In a camera head's drive, a stepper motor sits beside a worm's bearing block and turns the worm by a belt. One piece should hold the motor, let the belt be tightened, and keep the worm's bearing in its block.

Datum: the worm's axis, at the block's end face.
- Block: 28 square, with M3 threads at 10.5 to each side and 9.5 up and down. It is screwed down on a floor 14 below the axis.
- Bearing: flush with that face, 22 across. Its inner ring, 12.5 across, turns with an 8 mm shaft that comes out here. The worm pushes with up to 333 N.
- Motor: NEMA 17, 42.3 square, 0.48 kg, axis 36 above, on the block's side of the face. Pilot 22 across and 2 high; M3 threads on a 31 square, 4.5 deep.
- Belt setting: 1.5 in all.
- The pulleys start 4 from the face.

Closed housing, some grease. 200 a year.

Everything lies against one plane, so a flat plate will do: 3 mm S235, laser-cut, tumbled and zinc-plated. Three millimetres take the motor's 2 mm pilot and leave 1 mm to the pulleys.

A 16 mm hole lets the shaft out. The rim round it covers the bearing's outer ring from 16 to 22 and stays clear of the turning inner ring. Four M3 screws hold the worm's 333 N, about 83 N each.

The motor's pilot hole and its four screw holes are slots, each lengthened by 1.5 along the line between the shafts. The pilot slot is 22.3 wide, so the motor slides straight and the pulleys stay in line while the belt is tightened.

The plate is as wide as the motor, 42.3. Its lower edge ends 13.5 below the worm's axis, 0.5 short of the floor, so the block and not the plate sits down.

CAD program (build123d, mm):

```python
"""Motor plate. Shuts the worm's bearings in; the stepper slides in it to tension the belt"""

from build123d import *

BLOCK_HALF = 14
BLOCK_MOUTH = 16
NEMA = 31
STEPPER_W = 42.3
MOTOR_PLATE_T = 3
PLATE_SCREWS = (21, 19)
BELT_SPAN = 36
BELT_SET = 1.5
MAX = (Align.CENTER, Align.CENTER, Align.MAX)
CLEAR = {3: 3.4, 4: 4.5, 5: 5.5, 6: 6.6, 8: 9}
SIDES = (-1, 1)


def corners(w, h, z=0):
    return [Pos(a * w / 2, b * h / 2, z) for a in SIDES for b in SIDES]


def drill(d, places, depth=4, above=4):
    """Holes from above each place to a depth under it."""
    with Locations(*[p * Pos(0, 0, above) for p in places]):
        Cylinder(d / 2, depth + above, align=MAX, mode=Mode.SUBTRACT)


with BuildPart() as part:
    with BuildSketch():
        with Locations((0, 0.5 - BLOCK_HALF)):
            RectangleRounded(STEPPER_W, BLOCK_HALF + BELT_SPAN + STEPPER_W / 2 - 0.5, 4, align=(Align.CENTER, Align.MIN))
        Circle(BLOCK_MOUTH / 2, mode=Mode.SUBTRACT)
        with Locations((0, BELT_SPAN)):
            SlotCenterToCenter(BELT_SET, 22.3, rotation=90, mode=Mode.SUBTRACT)  # NEMA 17
            with GridLocations(NEMA, NEMA, 2, 2):
                SlotCenterToCenter(BELT_SET, CLEAR[3], rotation=90, mode=Mode.SUBTRACT)
    extrude(amount=MOTOR_PLATE_T)
    drill(CLEAR[3], corners(*PLATE_SCREWS))

result = part.part
```
